Make a spacer that keeps the inner rings of neighbouring ball bearings apart on the knuckle axle of a motorized hand. Each hand has three: one inside the hub of each of the two finger wheels, and one between the wheels. That makes 30 a year, all to one drawing.

Taking one bearing's inner face as zero:
- The next bearing's face is at 6.8 mm; between the wheels, a 0.4 mm shim is added to that. In a hub, the outer rings rest on shoulders the same distance apart.
- Axle: 3.99 mm.
- Inner rings: 4 mm bore, 6.4 mm outside. Nothing may touch the shields beyond that.
- Hub bore between the bearings: 9.5 mm, turning round the spacer.
- Between the wheels, the middle finger's lever turns round the spacer instead: its bore is 7 mm, and it reaches to 1.2 mm from the middle wheel's bearing face.

An axle screw clamps the whole row with 1.2 kN. In a hub, the spacer goes in before the second bearing and the axle, and must then lie near enough to the middle for the axle to find it.

The clamp force goes through the spacer's end faces, so they must be square and the length exact. I turn it from 303 stainless and grind both faces. The length is 6.8 mm, matched to 0.01 mm over the distance between the hub's shoulders, so that the clamp grips the inner rings without loading the balls.

The outside is 6 mm, inside the 6.4 mm rings and clear of the shields. The bore is 4.1 mm and slips over the axle. With 0.2 mm chamfers in the bore, each end keeps 12.4 mm²: 1,200 N / 12.4 = 97 MPa, which 303 takes.

A plain 6 mm sleeve would drop 1.75 mm off centre in the 9.5 mm hub and block the axle. A belt 9.1 mm across and 3 mm wide round the middle limits that to 0.2 mm. Its edges are chamfered. The belt is central, so the spacer can go in either way round. It ends 1.9 mm from each face, which leaves 0.7 mm to the middle finger's lever.

The part in FreeCAD (millimetres):

```python
"""Axle spacer."""

import math
import FreeCAD as App
import Part
from FreeCAD import Vector

LEAD_IN = 0.3
EDGE = 0.2
JOINT_BEARING_W = 4          # 694ZZ, static rating 350 N
WHEEL_FACE = -6.65
WHEEL_HUB_END = -20
NEAR_PROUD = 1.45
STACK_NEAR, STACK_FAR = -WHEEL_FACE - NEAR_PROUD, -WHEEL_HUB_END
SPACER_BORE, SPACER_D = 4.1, 6      # also of the shims on the axles, and the finger axle's collar
SPACER_L, SPACER_BELT_D, SPACER_BELT_L = STACK_FAR - STACK_NEAR - 2 * JOINT_BEARING_W, 9.1, 3


def broken(points):
    """Corners (a, b) of an outline; a third number chamfers that corner."""
    out = []
    for k, p in enumerate(points):
        if len(p) == 2:
            out.append(p)
            continue
        for q in (points[k - 1], points[(k + 1) % len(points)]):
            share = p[2] / math.dist(p[:2], q[:2])
            out.append((p[0] + (q[0] - p[0]) * share, p[1] + (q[1] - p[1]) * share))
    return out


def half_section(points):
    """The face of a turned piece, from corners (diameter, z, chamfer)."""
    corners = [Vector(x, 0, z) for x, z in broken([(p[0] / 2, *p[1:]) for p in points])]
    return Part.Face(Part.makePolygon(corners + corners[:1]))


BELT_FROM, BELT_TO = (SPACER_L - SPACER_BELT_L) / 2, (SPACER_L + SPACER_BELT_L) / 2
SPACER = [(SPACER_D, SPACER_L), (SPACER_D, BELT_TO), (SPACER_BELT_D, BELT_TO, LEAD_IN), (SPACER_BELT_D, BELT_FROM, LEAD_IN), (SPACER_D, BELT_FROM), (SPACER_D, 0),
          (SPACER_BORE, 0, EDGE), (SPACER_BORE, SPACER_L, EDGE)]

result = half_section(SPACER).revolve(Vector(0, 0, 0), Vector(0, 0, 1), 360)
Part.show(result)
```
